Background: a search rover's rear axle is a PVC tube, 56 mm outside with a 2 mm wall, that rocks about a fore-and-aft pivot through its middle. The tube alone is too thin to hold the pivot's bushes. This part strengthens it there.

Measured from the tube's middle:

- Two bushes, front and rear, are pressed into this part alone. Their bodies measure 20.09 mm; they pass freely through 20.4 mm holes in the tube.
- The bushes' 2 mm flanges lie on its outside, between yoke cheeks whose inner faces are 65.1 mm apart.
- Two rubber buffers, 20 mm across, stand above it at 35 mm to each side. They stop the swing at 15° and press with about 300 N.
- A lamp collar begins 98 mm to the right.
- Air holes for the motors, 11 mm across, lie in the back of the tube, 70 mm to each side. They must stay open.
- It must stay fixed on the tube for good. One a year.

PVC is the natural choice, because it bonds to the axle tube with solvent cement. The nearest stock is 2 inch pipe, 60.3 x 3.9 mm. Its raw bore is too small and not accurate, so I saw a length and bore it through to 56.4 mm. That leaves 0.2 mm all round for a gap-filling cement and a wall of 1.95 mm, which about doubles the tube's own. A small lead-in at each end helps it slide on.

The outside stays as it comes: 60.3 mm plus two 2 mm flanges makes 64.3, so the axle has 0.8 mm of end play between the cheeks.

The buffers' outer edges lie 45 mm from the middle. With the axle swung to 15° they meet the sleeve further out along it, at (45 + 30.15 sin 15°) / cos 15° = 54.7 mm. A sleeve of 110 mm would end at 55 mm, only 0.3 mm past them, and as the rubber gives under 300 N its edge would run off the end. So the sleeve is 120 mm long: that carries the doubled wall 5 mm past them, and still stays 4.5 mm clear of the air holes and well clear of the lamp collar. The two bush holes are reamed to 20 mm in one line, in a jig.

The part in CadQuery (millimetres):

```python
"""Axle sleeve. Holds both pivot bushes, which pass freely through the rear tube, and doubles its wall under the buffers."""

import cadquery as cq

axle_sleeve_d, axle_sleeve_bore, axle_sleeve_length = 60.3, 56.4, 120  # bored from 2 inch pipe
bush_d = 20

pivot_holes = cq.Workplane("XZ").circle(bush_d / 2).extrude(axle_sleeve_d, both=True)

result = (
    cq.Workplane("YZ", origin=(-axle_sleeve_length / 2, 0, 0))
    .circle(axle_sleeve_d / 2)
    .circle(axle_sleeve_bore / 2)
    .extrude(axle_sleeve_length)
    .faces("<X or >X")
    .edges(cq.selectors.RadiusNthSelector(0))
    .chamfer(0.4)
    .cut(pivot_holes)
)
```
